- Cover over a reader's optics. One hand opens it by 90° with under 40 N, and it stays where left.
- Made 400 times a year, without steel moulds.
- Datum: cabinet middle (x), front (y), bench (z), mm. The cabinet is 450 wide and 400 high.
- Two friction hinges, 1.6 N m each, axis y 282, z 381.5. Their arms end in flat tabs, top z 388, with 5.5 holes at x ±150, ±180, y 214.
- It rests on a strip at z 202. The housing begins behind a line from y 104, z 202 to y 248, z 400. A housing rib reaches 4 past that line, 4.5 inside the cabinet's outer face.
- Housing magnets, 6×3, at x ±100, y 14, face up at z 206 and pull 10 N together.
- A switch plunger at x -183.5, y 21 must be held down at z 216.
- Optics reach z 354.
- Wiped with 70% ethanol.

The hood must be light enough for its hinges to hold. Cast in polyurethane with 3 mm walls it weighs about 1.1 kg, centred some 0.2 m from the axis. That is 2.2 N m against 3.2 N m of friction, so it stays put. Lifting at the front takes (3.2 + 2.2) / 0.27 = 20 N, which leaves room for the magnets' 10 N. The 3 mm wall also clears the housing's rib by 1.5 mm.

The grip is a scoop across the right front corner, about 42 mm deep there, with a flat upper face for the fingers to pull on. At least 5 mm of material backs it.

The roof thickens to 12 mm over the hinge tabs, for M5 inserts 8 mm long. Two small blocks hold the magnets, 1 mm above their partners. The rib that presses the switch runs right up to the roof, so the mould's core can draw out downward. Scoop and magnet blocks need slides. The outside is painted.

CAD program (FreeCAD, mm):

```python
"""Hood."""

import math
import FreeCAD as App
import Part
from FreeCAD import Vector

WIDTH, DEPTH, HEIGHT, SKIRT_Z = 450, 510, 400, 8
CORNER_R, EDGE_R = 16, 2
BROW_Y, BROW_Z, BROW_R = 90, 385, 250  # the roof falls toward the front
HOOD_WALL = 3
LIP_LAP = 4
SILL_Z = 194
STRIP_H = 8
SEAM_Y = 248
SEAM_ANGLE = 54
SEAM_R = 12
GRIP_FROM, GRIP_TO, GRIP_Z, GRIP_ANGLE, GRIP_R = (127, 0), (225, 54), 369, 29, 4
KEY_X = -181
HINGE_X = (-165, 165)
HINGE_Y = 282
HINGE_PITCH = 30
ARM_REACH = 50
ARM_TAB = 28
PAD_Z = 388
MAGNET_T = 3
MAGNET_SEAT = 6.1
CATCHES, CATCH_Z, CATCH_GAP = [(x, 14) for x in (-100, 100)], SILL_Z + STRIP_H + LIP_LAP, 1  # two pairs of magnets draw the hood shut with 10 N, against its hinges and its switch
PCB_T = 1.6
KEY_Y = 9
KEY_LIFT = 5
SWITCH_Z = 208
BRACKET_Y = KEY_Y + PCB_T + KEY_LIFT

# local x along Y, local y along Z
SIDE = App.Placement(Vector(0, 0, 0), App.Rotation(Vector(0, 1, 0), Vector(0, 0, 1), Vector(1, 0, 0)))


def block(x, y, z):
    """A box between two limits on each axis."""
    return Part.makeBox(x[1] - x[0], y[1] - y[0], z[1] - z[0], Vector(x[0], y[0], z[0]))


def prism(points, place, reach, r=0):
    """A polygon on a place, its first corner rounded to r, extruded by reach both ways."""
    points = [Vector(x, y, -reach) for x, y in points]
    if r:
        corner = points[0]
        a = (points[1] - corner).normalize()
        b = (points[-1] - corner).normalize()
        half = a.getAngle(b) / 2
        start = corner + b * (r / math.tan(half))
        middle = corner + (a + b).normalize() * (r / math.sin(half) - r)
        end = corner + a * (r / math.tan(half))
        arc = Part.Arc(start, middle, end).toShape()
        wire = Part.Wire([arc] + Part.makePolygon([end] + points[1:] + [start]).Edges)
    else:
        wire = Part.makePolygon(points + points[:1])
    solid = Part.Face(wire).extrude(Vector(0, 0, 2 * reach))
    solid.Placement = place
    return solid


def bore(d, depth, places):
    """Holes that run up from each place."""
    return [Part.makeCylinder(d / 2, depth, place) for place in places]


LEAF_HOLES = [(x + s * HINGE_PITCH / 2, HINGE_Y + HINGE_PITCH / 2) for x in HINGE_X for s in (-1, 1)]
TAB_HOLES = [(x, HINGE_Y - ARM_REACH - ARM_TAB + 10) for x, _ in LEAF_HOLES]


def cabinet(inset):
    """The outer form, or the room that lies inset inside it, open below and behind."""
    x, bottom, rear = WIDTH / 2 - inset, SKIRT_Z - inset, DEPTH + inset
    side = prism(
        [(BROW_Y, HEIGHT - inset), (0, BROW_Z - inset), (0, bottom), (rear, bottom), (rear, HEIGHT - inset)],
        SIDE, WIDTH, BROW_R - inset)
    plan = block((-x, x), (inset, rear), (bottom, bottom + HEIGHT))
    corners = [e for e in plan.Edges if e.CenterOfMass.y < inset + 1 and abs(e.CenterOfMass.x) > 1]
    plan = plan.makeFillet(CORNER_R - inset, corners)
    body = side.common(plan).removeSplitter()
    if not inset:
        # the rim of the roof, without its rear edge and the edges across it
        rims = [e for e in body.Edges if e.CenterOfMass.z > BROW_Z - 1
                and (abs(e.CenterOfMass.x) > 1 or e.CenterOfMass.y < 1)]
        body = body.makeFillet(EDGE_R, rims)
    return body


def hood_side():
    """All that lies before the slanted seam and above the strip."""
    low, high, lean = SILL_Z + STRIP_H, HEIGHT + 20, 1 / math.tan(math.radians(SEAM_ANGLE))
    return prism(
        [(SEAM_Y - (HEIGHT - low) * lean, low), (SEAM_Y + 20 * lean, high), (-20, high), (-20, low)],
        SIDE, WIDTH, SEAM_R)


HOOD_INSERTS = [Vector(x, y, PAD_Z) for x, y in TAB_HOLES]
HOOD_MAGNETS = [Vector(x, y, CATCH_Z + CATCH_GAP) for x, y in CATCHES]

along = (Vector(*GRIP_TO, 0) - Vector(*GRIP_FROM, 0)).normalize()
across = App.Placement(
    Vector(*GRIP_FROM, GRIP_Z),
    App.Rotation(Vector(along.y, -along.x, 0), Vector(0, 0, 1), Vector(-along.x, -along.y, 0)))
slope, apex = math.tan(math.radians(GRIP_ANGLE)), GRIP_R - GRIP_R / math.tan(math.radians(GRIP_ANGLE / 2))

grip = prism([(-5, -10), (60, -10 - 65 * slope), (60, 40), (-5, 40)], across, 140)
x = KEY_X - 2.5  # the rib that presses the hood switch
ribs = [
    block((x - 2, x + 2), (1, BRACKET_Y + 10), (SWITCH_Z + 8.1, HEIGHT)),
    block((-WIDTH, WIDTH), (HINGE_Y - ARM_REACH - ARM_TAB, HINGE_Y - ARM_REACH - 3), (PAD_Z, HEIGHT)),
]
for x, y in CATCHES:
    ribs.append(block((x - 6, x + 6), (1, y + 6), (CATCH_Z + CATCH_GAP, CATCH_Z + CATCH_GAP + 8)))
backing = grip.multiFuse(ribs)

hood = cabinet(0).cut(cabinet(HOOD_WALL).cut(backing)).common(hood_side())
scoop = prism([(apex, 0), (60, (apex - 60) * slope), (60, 0)], across, 140, GRIP_R)
hood = hood.cut(scoop)
for hole in bore(6, 8, HOOD_INSERTS) + bore(MAGNET_SEAT, MAGNET_T, HOOD_MAGNETS):
    hood = hood.cut(hole)

result = hood.removeSplitter()
Part.show(result)
```
